Each eye of a toy animal is a soft black ring round a coloured centre; this is the centre. Places are in mm along its axis from its back, forward positive.
- Behind it is a square collar, 5.5 wide, with a spigot that points forward: 3.69 across, with two flats 3 apart, 7 long. The joint is made once at the factory and must never come apart.
- The soft ring is 32.4 across and lies from 2.1 to 10.5. Its bore is 20.5, widening to 22 over the front 0.9. It is pulled on from behind, and must not come off forward.
- A round label, 17.6 across, is stuck on the front, which should show no openings.
- Children handle it, but it carries no working load.
- Two per toy: 30,000 a year.

The front must be closed and flat for the label, so everything else opens to the back. That makes a cup with a central hub, which one core can form. I use PA6, which keeps its hold on a pressed spigot without cracking.

The front is 1.6 mm thick. The hub's bore is 3.6 mm for the 3.69 mm spigot, with a lead-in, and keeps this size for 7.2 mm, so the collar seats before the spigot bottoms. The narrower bore beyond lets the core reach the front wall and avoids a thick lump there.

The ring sits on a seat 21 mm across, which stretches its bore by about 2.5%. A flange 22.6 mm across and 1.4 mm thick stops it from moving forward. The flange stands 0.5 mm proud of the ring, so the coloured edge shows all round. The seat tapers at the back, which helps the ring on.

CAD program (FreeCAD, mm):

```python
"""Eye wheel."""

import math
import FreeCAD as App
import Part
from FreeCAD import Vector

LEAD_IN = 0.3
EYE_TYRE_W = 8.4
EYE_WHEEL_D = 22.6
EYE_WHEEL_W = 11
EYE_FLANGE = 1.4
EYE_PROUD = 0.5
EYE_SEAT_D = 21
SPIGOT_D = 3.6
SPIGOT_L = 7


def turned(points, radius):
    """A section of (radius, z), revolved about z; radius rounds the square outer corner, number 1."""
    pts = [Vector(x, 0, z) for x, z in points]
    corner = pts[1]
    start = corner + Vector(-radius, 0, 0)
    end = corner + Vector(0, 0, -radius)
    inset = radius * (1 - math.sqrt(0.5))
    middle = corner + Vector(-inset, 0, -inset)
    arc = Part.Arc(start, middle, end).toShape()
    lines = Part.makePolygon([end] + pts[2:] + [pts[0], start])
    face = Part.Face(Part.Wire([arc] + lines.Edges))
    body = face.revolve(Vector(0, 0, 0), Vector(0, 0, 1), 360)
    return Part.makeSolid(body.Shells[0])


def make_eye_wheel():
    """Its face is closed."""
    r, seat, w, hub = EYE_WHEEL_D / 2, EYE_SEAT_D / 2, EYE_WHEEL_W, SPIGOT_D / 2
    section = [(0, w), (r, w), (r, w - EYE_FLANGE), (seat, w - EYE_FLANGE), (seat, w - EYE_PROUD - EYE_TYRE_W), (seat - 0.1, 0.4), (seat - 0.5, 0), (seat - 1.5, 0), (seat - 1.7, w - 1.6),
               (hub + 1.6, w - 1.6), (hub + 1.5, 0), (hub + LEAD_IN, 0), (hub, LEAD_IN), (hub, SPIGOT_L + 0.2), (hub - 0.2, w - 1.6), (0, w - 1.6)]
    return turned(section, 0.8)


result = make_eye_wheel()
Part.show(result)
```
